Two nested compression springs balance a robot's arm, and this is their moving seat. It slides in a honed barrel of 203.6 mm, pulled by a 38.1 mm rod.

Let the outer spring's end be the datum, positive away from the springs. The outer spring measures 194 mm outside and 154 inside. The inner one, 144 and 112, ends at −24 mm. So does the rod, which has an M16 thread, 30 deep, in its end. At full pull the outer spring presses with about 10 kN and the inner with 7.

A PTFE guide strip, 15 × 1.5 mm, must keep metal off the barrel. When the balancer is fitted, two M12 jack screws push from the positive side, 80 mm off the axis. The closed end of the barrel comes as near as +52 mm. Trapped air has to pass. 300 a year, one per robot.

Each spring needs a seat and something to centre it. The piston steps down toward them: 202.4 mm across at the outer spring's seat, then 150 mm as its guide, then 108 mm for the inner one, each guide with 4 mm of play.

The rod's end enters a 38.2 mm socket, 10 mm deep, which centres it. One M16 screw clamps it through 28 mm of steel and takes the full 17.4 kN. Its head lies in a 120 mm recess. Round that recess stands a rim, up to +22 mm, with two jobs: it holds the guide strip, and the jack screws push on it at 80 mm.

The strip's groove is 200.4 mm across and 15.2 wide. So the strip runs at 203.4 mm, 0.1 from the barrel, while the steel stays 0.6 off it. Two 8 mm holes let the air through.

All of it is round, so it is turned from C45 and blackened; it works inside a closed barrel and needs no paint.

The model, in build123d:

```python
"""Piston."""

import math
from collections import namedtuple
from build123d import *

PITCH = {3: 0.5, 4: 0.7, 5: 0.8, 6: 1, 8: 1.25, 10: 1.5, 12: 1.75, 16: 2}
TAP_DRILL = {3: 2.5, 4: 3.3, 5: 4.2, 6: 5, 8: 6.8, 10: 8.5, 12: 10.2, 16: 14}
CLEAR = {3: 3.4, 4: 4.5, 5: 5.5, 6: 6.6, 8: 9, 10: 11, 12: 13.5, 16: 17.5}
LEAD_IN = 1
BARREL_D = 222.25
BARREL_WALL = 9.525
HONED = 0.2  # comes off its wall after welding, which draws the bore in under the seams
BARREL_BORE = BARREL_D - 2 * (BARREL_WALL - HONED)
PULL_ROD_D = 38.1
PISTON_T = 22
GUIDE_BAND = (15, 1.5)
OUTER_SPRING, INNER_SPRING = (194, 20, 11, 797), (144, 16, 15, 665)  # outside, wire, active coils, free length


def polar(radius, angle):
    return Vector(radius * math.cos(math.radians(angle)), radius * math.sin(math.radians(angle)))


X = Vector(1, 0, 0)
Z = Vector(0, 0, 1)
Round = namedtuple("Round", "x y r")
Holes = namedtuple("Holes", "plane points d depth tap through pitch ream", defaults=(False, False, None, False))


def outline(*corners):
    """A sketch, anticlockwise: (x, y) is a corner, (x, y, r) a rounded one, and a Round a circle that the edge wraps."""
    spots = [(Vector(*c[:2]), c.r if isinstance(c, Round) else 0) for c in corners]
    legs = []
    for (a, ra), (b, rb) in zip(spots, spots[1:] + spots[:1]):
        out = (b - a).normalized().rotate(Axis.Z, math.degrees(math.asin((ra - rb) / (b - a).length)) - 90)
        legs.append((a + out * ra, b + out * rb))
    with BuildSketch() as sketch:
        with BuildLine():
            for (start, end), (onward, _) in zip(legs, legs[1:] + legs[:1]):
                Line(start, end)
                if (onward - end).length > 0.001:
                    TangentArc(end, onward, tangent=end - start)
        make_face()
        for corner in corners:
            if len(corner) == 3 and not isinstance(corner, Round):
                fillet(sketch.vertices().sort_by_distance(corner[:2])[0], corner[2])
    return sketch.sketch


def turned(section):
    """A body of revolution about z from the corners of its half section, (radius, z) or (radius, z, rounding)."""
    with BuildPart() as body:
        revolve(Plane.XZ * outline(*section), Axis.Z)
    return body.part


def stepped(*steps, inside=False, lead=LEAD_IN):
    """One wall of a turned piece, upward, from (diameter, from, to) for each step; every corner that stands out is chamfered."""
    way, wall = (1 if inside else -1), []
    for k, (d, start, end) in enumerate(steps):
        for z, up, other in ((start, 1, k - 1), (end, -1, k + 1)):
            drop = way * (steps[other][0] - d) / 2 if 0 <= other < len(steps) else lead * 2
            size = min(lead, drop / 2) if d else 0
            wall += [(d / 2 + way * size, z), (d / 2, z + up * size)][::up] if size > 0 else [(d / 2, z)]
    return wall


def ring_section(outside, inside=None):
    return outside + (inside[::-1] if inside else [(0, outside[-1][1]), (0, outside[0][1])])


def face_at(origin, out, x_dir=X):
    """A face of a piece, with z pointing out of the metal."""
    return Plane(origin=origin, x_dir=x_dir, z_dir=out)


def circle_of(diameter, count, start=0):
    return [tuple(polar(diameter / 2, start + 360 * k / count))[:2] for k in range(count)]


def core_size(holes):
    return (holes.d - holes.pitch if holes.pitch else TAP_DRILL[holes.d]) if holes.tap else holes.d - 0.5 * holes.ream


def drill_depth(holes):
    """A blind thread is drilled three pitches deeper."""
    return holes.depth + (3 * (holes.pitch or PITCH[holes.d]) if holes.tap and not holes.through else 0)


def drilled(*groups):
    """The rooms of groups of holes; a blind hole ends in the drill's point."""
    rooms = []
    for holes in groups:
        r, core, deep = holes.d / 2, core_size(holes) / 2, drill_depth(holes)
        if holes.through:
            end = [(r, -deep - 0.5), (0, -deep - 0.5)]
        else:
            end = [(r, -holes.depth), *[(core, -holes.depth)] * (core < r), *[(core, -deep)] * holes.tap, (0, -deep - core * math.tan(math.radians(31)))]
        room = turned([(0, 0.5), (r, 0.5), *end])
        rooms += [room.moved(holes.plane.location * Location(point)) for point in holes.points]
    return rooms


Turning = namedtuple("Turning", "outside inside holes root", defaults=(None, (), ()))


def top_at(z):
    return face_at((0, 0, z), Z)


PISTON_STEP = 24
PISTON_NOSE = 10
PISTON_SEAT = 4
OUTER_GUIDE, INNER_GUIDE = (outside - 2 * wire - 4 for outside, wire, *_ in (OUTER_SPRING, INNER_SPRING))
PISTON = Turning(
    stepped((INNER_GUIDE, -PISTON_STEP - PISTON_NOSE, -PISTON_STEP), (OUTER_GUIDE, -PISTON_STEP, 0), (BARREL_BORE - 1.2, 0, PISTON_T)),
    stepped((PULL_ROD_D + 0.1, -PISTON_STEP - PISTON_NOSE, -PISTON_STEP), (CLEAR[16], -PISTON_STEP, PISTON_SEAT), (120, PISTON_SEAT, PISTON_T), inside=True),
    (Holes(top_at(PISTON_SEAT), circle_of(76, 2), 8, PISTON_SEAT + PISTON_STEP + PISTON_NOSE, through=True),))  # they let the air through
BAND_GROOVE = (BARREL_BORE - 2 * GUIDE_BAND[1] - 0.2, (PISTON_T - GUIDE_BAND[0]) / 2 - 0.1, (PISTON_T + GUIDE_BAND[0]) / 2 + 0.1)  # diameter, from, to


def lathe_piece(piece, *cuts):
    with BuildPart() as part:
        add(turned([piece.root if corner == piece.root[:2] else corner for corner in ring_section(piece.outside, piece.inside)]))
        if piece.holes or cuts:
            add([*drilled(*piece.holes), *cuts], mode=Mode.SUBTRACT)
    return part.part


def sleeve(outside, inside, start, end):
    with BuildPart() as part:
        with BuildSketch(Plane.XY.offset(start)):
            Circle(outside / 2)
            Circle(inside / 2, mode=Mode.SUBTRACT)
        extrude(amount=end - start)
    return part.part


result = lathe_piece(PISTON, sleeve(BARREL_BORE, *BAND_GROOVE))
```
